Right-hand side member of a folding treadmill's welded deck frame. y runs forward from the deck's rear end, x from the machine's middle, z up from the floor.

- Room: x 355 to 390, z 150 to 210.
- Pivot: a 20 mm spacer tube is welded through it at y 1580, z 180.
- Cross members weld to its inner face: a 50 mm square tube with its front at y 1925, a 30 mm one at y 694, and at the rear a 40 mm deep one that arrives swept 10° forward, centred on y 91.
- A plain bush of 18 mm is pressed into the inner wall at y 985, z 180.
- M4 screws hold covers on top at y 304, 704, 1104 and 1504, and a cap from below at y 140 and 195.
- Worst bending moment from a footfall: 770 Nm at y 1085, repeated for years. At least 1.5 on yield.
- 30,000 a year.

At 770 Nm the section decides. A stock rectangular tube of 50 x 25 x 3 mm, set on edge, fits the room and keeps about 4.2 cm³ beside a screw hole: 183 MPa, about half the yield of S355. The 3 mm wall also keeps the stress down at the welds, whose fatigue life needs a test.

The tube is sawn to about 1,858 mm, drilled, and coated with the welded frame. Its front end is flush with the front cross tube. The rear end is cut at 10° to follow the swept cross tube and runs 5 mm past it, which leaves a land for the weld.

The pivot hole goes through at mid-height, where bending stress is lowest, and the bush seat is at mid-height too. That seat is reamed to 17.95 mm, tight on the 18 mm bush, and goes through the inner wall only. The cover screws get M4 threads straight in the wall: 3 mm gives four turns, so no nuts are needed inside a closed tube.

The part in CadQuery (millimetres):

```python
"""Right frame tube. y is the brief's; x and z start from the tube's middle, which lies at x 372.5, z 180 in the brief."""

from math import cos, radians, tan
import cadquery as cq

PIVOT = (1580, 180)
FRAME, FRAME_R, FRAME_X, FRAME_END = (50, 25, 3), 5, 372.5, 1925
SPACER = (20, 4)
REAR_CROSS = (40, 25, 2)
REAR_CROSS_AT = (65, 175)
REAR_KNEE = 215
REAR_SWEEP = 10
REAR_LAND = 5
ROD_Y = 985
ROD_SEAT = 17.95
SKIRT_Y, SKIRT_SCREWS = (222, 1586), (-600, -200, 200, 600)
CAP_LOW_SCREWS = (140, 195)


def holes(d, plane, *points, depth=5):
    """Cutters for holes, which reach depth to either side of each point."""
    return plane.pushPoints(points).circle(d / 2).extrude(depth, both=True)


FRAME_START = REAR_CROSS_AT[0] - REAR_CROSS[0] / 2 / cos(radians(REAR_SWEEP)) + (FRAME_X - REAR_KNEE) * tan(radians(REAR_SWEEP)) - REAR_LAND
SKIRT_MID = sum(SKIRT_Y) / 2

h, w, wall = FRAME
skew = w / 2 * tan(radians(REAR_SWEEP))

bore = (
    cq.Workplane("ZX")
    .rect(h - 2 * wall, w - 2 * wall)
    .extrude(FRAME_END)
    .edges("|Y")
    .fillet(FRAME_R - wall)
)

tube = (
    cq.Workplane("XY")
    .polyline([
        (-w / 2, FRAME_START - skew),
        (w / 2, FRAME_START + skew),
        (w / 2, FRAME_END),
        (-w / 2, FRAME_END),
    ])
    .close()
    .extrude(h / 2, both=True)
    .edges("|Y")
    .fillet(FRAME_R)
    .cut(bore)
    .cut(holes(SPACER[0], cq.Workplane("YZ"), (PIVOT[0], 0), depth=w))
    .cut(holes(4, cq.Workplane("XY", origin=(0, 0, h / 2)), *[(0, SKIRT_MID + y) for y in SKIRT_SCREWS]))
    .cut(holes(4, cq.Workplane("XY", origin=(0, 0, -h / 2)), *[(0, y) for y in CAP_LOW_SCREWS]))
    .cut(holes(ROD_SEAT, cq.Workplane("YZ", origin=(-w / 2, 0, 0)), (ROD_Y, 0)))
)

result = tube
```
